Please design the gear on the motor shaft that turns the whole robot.

It drives a wheel of 176 teeth, module 1.5, 20 degree pressure angle, 20 mm wide, at 156 mm between centres. Measured from the motor's mounting face, the wheel's teeth lie from 28 to 48 mm. The shaft is 24 mm across and ends at 45 mm. It has a shoulder at 14 mm and an 8 mm wide key that stands 3 mm above it.

Motor and gear go in together through a 56 mm bore. Peak torque on the shaft is 13 Nm, and it runs at up to 3,550 rpm, reversing often, in oil. We make 200 robots a year with one each, and we cannot grind tooth flanks.

The centre distance fixes the teeth: 2 x 156 / 1.5 - 176 = 32. The tip is then 51 mm across and passes the 56 mm bore with 2.5 mm all round.

Tooth load is 13 Nm / 24 mm = 540 N. Over 20 mm of face that is only about 50 MPa of bending, so wear matters more than strength. I take 16MnCr5 and case-harden the teeth. The flanks are hobbed to their final size first, thinned by 0.06 mm for backlash.

A 14 mm hub fills the space between the shaft's shoulder and the teeth, and so sets their place. At 42 mm across it lies below the tooth roots, so the hob runs out freely over it. It still leaves over 5 mm of metal above the keyway. An M5 set screw in the hub, a quarter turn from the key, holds the gear endways. The bore is ground after hardening for a tight fit on the shaft.

The part in CadQuery (millimetres):

```python
"""Turn pinion. Z points away from the motor, and counts from the near end of the teeth, 28 mm from the motor's mounting face."""

import math
import cadquery as cq


def sin(degrees):
    return math.sin(math.radians(degrees))


def cos(degrees):
    return math.cos(math.radians(degrees))


def polar(radius, angle):
    return (radius * cos(angle), radius * sin(angle))


MOTOR_SHAFTS = {"turn": 24, "shoulder": 24, "elbow": 19}
KEYS = {24: (8, 3), 19: (6, 2.5), 14: (5, 2)}  # DIN 6885: width, and height above the shaft
STAGES = {"turn": (1.5, 32, 176, 20), "shoulder": (1.5, 46, 212, 24), "elbow": (1.25, 30, 130, 16), "wrist": (1.5, 17, 73, 10)}
BACKLASH = 0.06
PINION_HUB = 14


def tip_radius(module, teeth):
    return module * (teeth + 2) / 2


def spur_outline(module, teeth, backlash=BACKLASH):
    """A 20 degree involute spur gear with a tooth on +X."""
    pitch = module * teeth / 2
    base, root, tip = pitch * cos(20), pitch - 1.25 * module, pitch + module
    foot = max(base, root)

    def involute(radius):
        return math.degrees(math.tan(math.acos(base / radius)) - math.acos(base / radius))

    def half(radius):
        return 90 / teeth - math.degrees(backlash / 2 / pitch) + involute(pitch) - involute(max(radius, base))

    def flank(radius, side, tooth):
        return polar(radius, 360 * tooth / teeth + side * half(radius))

    radii = [foot + (tip - foot) * (step / 5) ** 1.5 for step in range(6)]
    sketch = cq.Workplane("XY").moveTo(*flank(root, -1, 0))
    for k in range(teeth):
        if k > 0:
            sketch = sketch.lineTo(*flank(root, -1, k))
        if root < foot:
            sketch = sketch.lineTo(*flank(foot, -1, k))
        sketch = (
            sketch.spline([flank(radius, -1, k) for radius in radii[1:]], includeCurrent=True)
            .lineTo(*flank(tip, 1, k))
            .spline([flank(radius, 1, k) for radius in radii[-2::-1]], includeCurrent=True)
        )
        if root < foot:
            sketch = sketch.lineTo(*flank(root, 1, k))
    return sketch.close()


axis = "turn"

module, teeth, _, width = STAGES[axis]
bore = MOTOR_SHAFTS[axis] / 2
hub = math.floor(tip_radius(module, teeth) - 2.25 * module - 0.2)
key_width, key_height = KEYS[MOTOR_SHAFTS[axis]]

pinion = (
    cq.Workplane("XY")
    .circle(hub)
    .extrude(-PINION_HUB)
    .faces("<Z")
    .edges()
    .chamfer(0.5)
    .union(spur_outline(module, teeth).extrude(width))
)

# Shaft bore
pinion = pinion.cut(cq.Workplane("XY").circle(bore).extrude(30, both=True))
pinion = pinion.faces("<Z").edges(cq.selectors.RadiusNthSelector(0)).chamfer(1)
pinion = pinion.faces(">Z").edges("%CIRCLE").chamfer(0.5)

# Keyway
key_reach = bore + key_height + 0.3
pinion = pinion.cut(
    cq.Workplane("XY").center(key_reach / 2, 0).rect(key_reach, key_width).extrude(30, both=True)
)

# Set screw
pinion = pinion.cut(
    cq.Workplane("XZ", origin=(0, 0, -PINION_HUB / 2)).circle(5 / 2).extrude(-40)
)

result = pinion
```
